A navigation laser scanner stands on the cabinet roof of a mobile building-site robot. Design the stand that lifts it to its scanning height.

Datum: the scanner's axis and the top of the roof.
- Scanner seat 96 mm above the roof. Its base is 80 mm across, with three M4 threads on a 44 mm circle; it weighs 0.5 kg.
- Its 6 mm lead leaves the middle of the base and enters the roof through a 24 mm hole on the axis.
- The roof is 2 mm steel sheet with four 4.5 mm holes at ±37 × ±37 mm, reached from inside the cabinet.
- The nearest roof edge is 65 mm from the axis.
- The robot drives over rough screed; dust and splashes must not reach the lead.

We build 60 robots a year, with one stand each.

A hollow block, open below, hides the lead and needs no separate cover. At 60 a year a sand casting in A356 over one core is enough; a die would not pay.

The foot is 108 mm square, which keeps 11 mm from the roof's edge. The sides taper by 1.2° so that the pattern draws, and the top still measures about 104 mm, well over the scanner's 80. Walls and top are 5 mm thick.

Four bosses, 19 mm across and 16 mm high, stand in the inner corners over the roof's holes. They take M4 threads 13 mm deep, so the screws come up from inside the cabinet and no head shows outside. The top has three 4.5 mm holes for the scanner's screws, put in from below before the block is mounted, and a 20 mm hole for the lead.

Bare metal joints under the foot and under the scanner would let water creep in to the lead. So both get an unbroken 3 mm bead of neutral-curing silicone at assembly: one under the foot's 5 mm rim, outside the roof's holes, and one on the top, in the 15 mm between the scanner's three screws and the edge of its base. The screws squeeze the beads out until metal meets metal, so the seat stays at 96 mm. Whoever takes off the scanner or the block cuts the bead and lays a new one.

CAD program (CadQuery, mm):

```python
"""Scanner block."""

import cadquery as cq

CLEAR = {3: 3.4, 4: 4.5, 5: 5.5, 6: 6.6, 8: 9, 10: 11, 12: 13.5, 16: 17.5}  # ISO 273 medium

CAP_WALL = 5
SCANNER_BLOCK = 106
BLOCK_H = 96
BLOCK_SCREWS = [(-37, -37), (-37, 37), (37, -37), (37, 37)]


def scanner_block_form(wall):  # with draft
    half = SCANNER_BLOCK / 2 + 1 - wall
    outline = cq.Sketch().rect(2 * half, 2 * half).vertices().fillet(27 - wall)
    form = (
        cq.Workplane("XY")
        .placeSketch(outline)
        .extrude(BLOCK_H - wall, taper=1.2)
        .faces(">Z")
        .edges()
        .fillet(3)
    )
    if wall:
        form = form.cut(cq.Workplane("XY").pushPoints(BLOCK_SCREWS).circle(19 / 2).extrude(16))
    return form


# At assembly a bead of silicone seals the foot to the roof, and another the scanner to the top.
stand = (
    scanner_block_form(0)
    .cut(scanner_block_form(CAP_WALL))
    .cut(cq.Workplane("XY").pushPoints(BLOCK_SCREWS).circle(4 / 2).extrude(13))
)
stand = (
    stand.faces(">Z")
    .workplane(origin=(0, 0, BLOCK_H))
    .polarArray(44 / 2, 0, 360, 3)
    .hole(CLEAR[4], CAP_WALL)
    .faces(">Z")
    .workplane(origin=(0, 0, BLOCK_H))
    .hole(20, CAP_WALL)
)

result = stand
```
